Chains and sprockets run along the side of a waste screen, and a trough must keep fingers out while letting oil in. Design its end length, open on top under a lid. Datum: the driven shaft's axis, where it crosses the frame's outer face. The length runs from 349 mm toward the deck's end to 815 mm toward its middle. Chains reach 118 mm out; shaft ends reach 127 mm out, and a gear unit starts at 225 mm, its motor at 190 mm. The driven shaft passes through in an 82.6 mm sleeve. M8 tabs lie on the frame's face, 172 mm down, at -304, 45 and 743 mm. A motor pad, 190 mm down, spans -510 to 150 mm and starts 215 mm out; the trough goes on over it from outside. The lid lies 153.5 mm up, with M8 bolts 152 mm out at -167 and 633 mm. Three things made apart are welded to this length: nuts for those bolts under its rim, a round end that closes it toward the deck's end, and a shroud round the sleeve on its outer face. 40 a year.

The trough is one S235 sheet, 1.9 mm thick, laser cut and bent three times: a rim for the lid, an outer face, a floor, and a lip that hangs down over the tabs. The face stands 170 mm out, between the shaft ends and the gear unit.

Six chevron slots let the chains be oiled. They are 10 mm wide along the machine, but they slant, so only 7.8 mm is open across. The slot that would meet the driven shaft is left out. That shaft has a 90 mm hole, 3.7 mm clear of its sleeve.

The lip would strike the motor pad as the trough slides on, so it is cut away there, up to 3 mm above the pad. The tab holes lie above this notch, which lets all three bolts hold. With the lid off I estimate 2.4 mm of sag at the shaft, less than its play; that is to be tested. Yellow paint follows welding.

The part in CadQuery (millimetres):

```python
"""Front guard.

x runs outward from the deck's centre line, with the frame's outer face at 770.
y runs toward the deck's middle from the middle of this length, with the driven shaft at -233.
z runs up from the shaft's axis.
"""

import cadquery as cq

PLATE = 9.53
GUARD_T = 1.9
M8_HOLE = 10
TUBE = 127
HALF_W = 770
BEAM_Z = 1015
BEAM_TOP = BEAM_Z + TUBE
CHAIN_PITCH = 31.75
ROTORS, PITCH, AXIS_Z = 11, 11 * CHAIN_PITCH, 1380
ROTOR_Y = [(k - ROTORS // 2) * PITCH for k in range(ROTORS)]
DRIVEN = {1: range(0, 5), 6: range(5, 11)}  # the rotor that carries a gear motor, and all of its deck that it turns
MID_Z = 1524
GEAR_H = 180
GEAR_FLOAT = 10
PAD_L = 660
PAD_Y = -180
PAD_Z = AXIS_Z - GEAR_H - GEAR_FLOAT
GUARD_X = 940
GUARD_L = 1164
GUARD_BEND_R = 2.5
GUARD_HOLE_D = 90
GUARD_R = MID_Z + PLATE - AXIS_Z  # its lids lie on the wall's middle flange
GUARD_BOLT_PITCH = 800
CHEVRON_PITCH, CHEVRON_H, CHEVRON_RUN, CHEVRON_W = 170, 200, 80, 10  # under 8 across; the chains are oiled through them
GUARD_Y = (-GUARD_L, 0, GUARD_L)
RIM_W = 30
RIM_BOLT_X = 922
TAB_HOLE = 40
TAB_Z = 1208
TAB_Y = [k * PITCH + PLATE / 2 for k in (-5, -4, -2, -1, 1, 2, 4)]


def spaced(count, pitch):
    return [(k - (count - 1) / 2) * pitch for k in range(count)]


middle = GUARD_Y[0]

shafts = [ROTOR_Y[k] - middle for k in DRIVEN if abs(ROTOR_Y[k] - middle) < GUARD_L / 2]
run, half, w = CHEVRON_RUN / 2, CHEVRON_H / 2, CHEVRON_W / 2

# the folded section, first with sharp corners
front, back = GUARD_X + GUARD_T / 2, GUARD_X - GUARD_T / 2
inside = GUARD_R - GUARD_T
lip_z = BEAM_TOP + 4 - AXIS_Z
sheet = (
    cq.Workplane("XZ")
    .polyline([
        (GUARD_X - RIM_W, GUARD_R), (front, GUARD_R), (front, -GUARD_R),
        (HALF_W + GUARD_T, -GUARD_R), (HALF_W + GUARD_T, lip_z), (HALF_W, lip_z),
        (HALF_W, -inside), (back, -inside), (back, inside), (GUARD_X - RIM_W, inside),
    ])
    .close()
    .extrude(GUARD_L / 2, both=True)
)

# bends: outer corners, then inner ones
for radius, corners in (
    (GUARD_BEND_R + GUARD_T, [(front, GUARD_R), (front, -GUARD_R), (HALF_W, -inside)]),
    (GUARD_BEND_R, [(back, inside), (back, -inside), (HALF_W + GUARD_T, -GUARD_R)]),
):
    edges = [sheet.edges(cq.selectors.NearestToPointSelector((x, 0, z))).val() for x, z in corners]
    sheet = sheet.newObject(edges).fillet(radius)

# chevrons and shaft holes in the front
openings = cq.Workplane("YZ", origin=(GUARD_X, 0, 0))
for y in spaced(7, CHEVRON_PITCH):
    if all(abs(y - s) > CHEVRON_RUN + w for s in shafts):
        openings = openings.polyline([
            (y + run + w, 0), (y + w - run, half), (y - w - run, half),
            (y + run - w, 0), (y - w - run, -half), (y + w - run, -half),
        ]).close()
openings = (
    openings.pushPoints([(y, 0) for y in shafts])
    .circle(GUARD_HOLE_D / 2)
    .extrude(GUARD_T, both=True)
)
sheet = sheet.cut(openings)

# tab holes in the lower lip
tab_holes = (
    cq.Workplane("YZ", origin=(HALF_W, 0, 0))
    .pushPoints([(y + TAB_HOLE - middle, TAB_Z - AXIS_Z) for y in TAB_Y if abs(y - middle) < GUARD_L / 2])
    .circle(M8_HOLE / 2)
    .extrude(GUARD_T)
)
sheet = sheet.cut(tab_holes)

for y in shafts:  # the lower lip passes over the motor pad as the guard goes on
    notch = (
        cq.Workplane("XY", origin=(HALF_W, y + PAD_Y, PAD_Z + 3 - AXIS_Z))
        .rect(4 * GUARD_T, PAD_L + 20)
        .extrude(-GEAR_H)
    )
    sheet = sheet.cut(notch)

rim_holes = (
    cq.Workplane("XY", origin=(RIM_BOLT_X, 0, GUARD_R))
    .pushPoints([(0, y) for y in spaced(2, GUARD_BOLT_PITCH)])
    .circle(M8_HOLE / 2)
    .extrude(-GUARD_T)
)
sheet = sheet.cut(rim_holes)

result = sheet
```
